The valve cabinet on a manipulator's head needs its door.

The cabinet's front is 430 mm wide and 530 high, and the door stands 1 mm off it. Plastic strips, each 12 mm high, will be bonded along the door's top and bottom to make up the full height.

Two hinges sit on one side, 190 mm above and below the middle. Their leaves lie flat on the door's side and cover it from 4.5 to 17.5 mm off its rear edge, with a 4.2 mm tapping screw 10.5 mm off that edge. On the other side goes a quarter-turn lock with an M20 barrel, 45 mm in from the edge at mid-height.

No load but hands, and a rating plate bonded to the front. Dry, dusty hall. We build 30 cabinets a year, and fitters open them often.

A flat sheet of this size would flap, and the hinges need a side to sit on. Both ask for a folded rim, so the door is a shallow tray: 430 x 506 mm, with four sides 22 mm deep. The height leaves 12 mm for each strip. The depth holds the whole hinge leaf, with 4.5 mm to spare beyond it.

DC01 sheet of 2 mm folds cleanly and gives the tapping screws enough to bite in. Their pilot holes are 3.3 mm. The lock's hole is 20.5 mm, for the M20 barrel.

At 30 a year no press tool is worth making. The blank is laser-cut with all its holes and folded on a brake. Fitters handle this door often, so its cut edges are broken by 0.3 mm. That is done by hand, because a folded tray can't be gripped in a vise. Painting follows.

The model, in CadQuery:

```python
"""Cabinet door."""

import cadquery as cq

HOLE_PLAY = 0.5  # a cut hole over what only passes through it
EDGE_BREAK = 0.3
CABINET = (430, 530, 185)
BOX_T = 2
DOOR_D = 22
DOOR_GAP = 1
TRIM_T = 12
HINGE_INSET, HINGE_SCREW, HINGE_PILOT, LOCK_INSET, LOCK_D = 75, 11, 3.3, 45, 20
UP = (True, True, False)


def folded(plane, span, depth, length):
    """A strip folded up at both sides, centred along its length."""
    t, bend = BOX_T, 2 * BOX_T
    outside = span / 2
    inside = outside - t
    return (
        cq.Workplane(plane)
        .moveTo(-outside, depth)
        .lineTo(-outside, bend)
        .tangentArcPoint((-outside + bend, 0), relative=False)
        .lineTo(outside - bend, 0)
        .tangentArcPoint((outside, bend), relative=False)
        .lineTo(outside, depth)
        .lineTo(inside, depth)
        .lineTo(inside, bend)
        .tangentArcPoint((inside - t, t), relative=False)
        .lineTo(-inside + t, t)
        .tangentArcPoint((-inside, bend), relative=False)
        .lineTo(-inside, depth)
        .close()
        .extrude(length / 2, both=True)
    )


def tray(width, height, depth):
    """A back with four folded sides; the long pair closes the corners."""
    t, bend = BOX_T, 2 * BOX_T
    long_sides = (
        cq.Workplane("XY")
        .workplane(offset=bend)
        .pushPoints([(s * (width - t) / 2, 0) for s in (-1, 1)])
        .box(t, height - 1, depth - bend, centered=UP)
    )
    short_sides = (
        cq.Workplane("XY")
        .workplane(offset=bend)
        .pushPoints([(0, s * (height - t) / 2) for s in (-1, 1)])
        .box(width - 2 * t - 1, t, depth - bend, centered=UP)
    )
    return (
        folded("XZ", width, depth, height - 2 * bend)
        .union(folded("YZ", height, depth, width - 2 * bend))
        .union(long_sides)
        .union(short_sides)
    )


def hinge_heights(size):
    return [s * (size[1] / 2 - HINGE_INSET) for s in (-1, 1)]


def box_door(size):
    """Its face is at z = 0 and its rim points up, so the hinges are on its -x side."""
    lock = (
        cq.Workplane("XY", origin=(size[0] / 2 - LOCK_INSET, 0, 0))
        .circle((LOCK_D + HOLE_PLAY) / 2)
        .extrude(BOX_T)
    )
    hinges = (
        cq.Workplane("YZ", origin=(-size[0] / 2, 0, DOOR_D + DOOR_GAP / 2 - HINGE_SCREW))
        .pushPoints([(y, 0) for y in hinge_heights(size)])
        .circle(HINGE_PILOT / 2)
        .extrude(BOX_T)
    )
    return tray(size[0], size[1] - 2 * TRIM_T, DOOR_D).cut(lock).cut(hinges)


blank = box_door(CABINET)
thickness = BOX_T

# the rim, the upright ends of the sides and the lock hole
result = (
    blank.edges()
    .filter(
        lambda edge: edge.Length() > 2 * thickness + 10
        and (edge.geomType() == "CIRCLE" or edge.Center().z > DOOR_D / 2)
    )
    .chamfer(EDGE_BREAK)
)
```
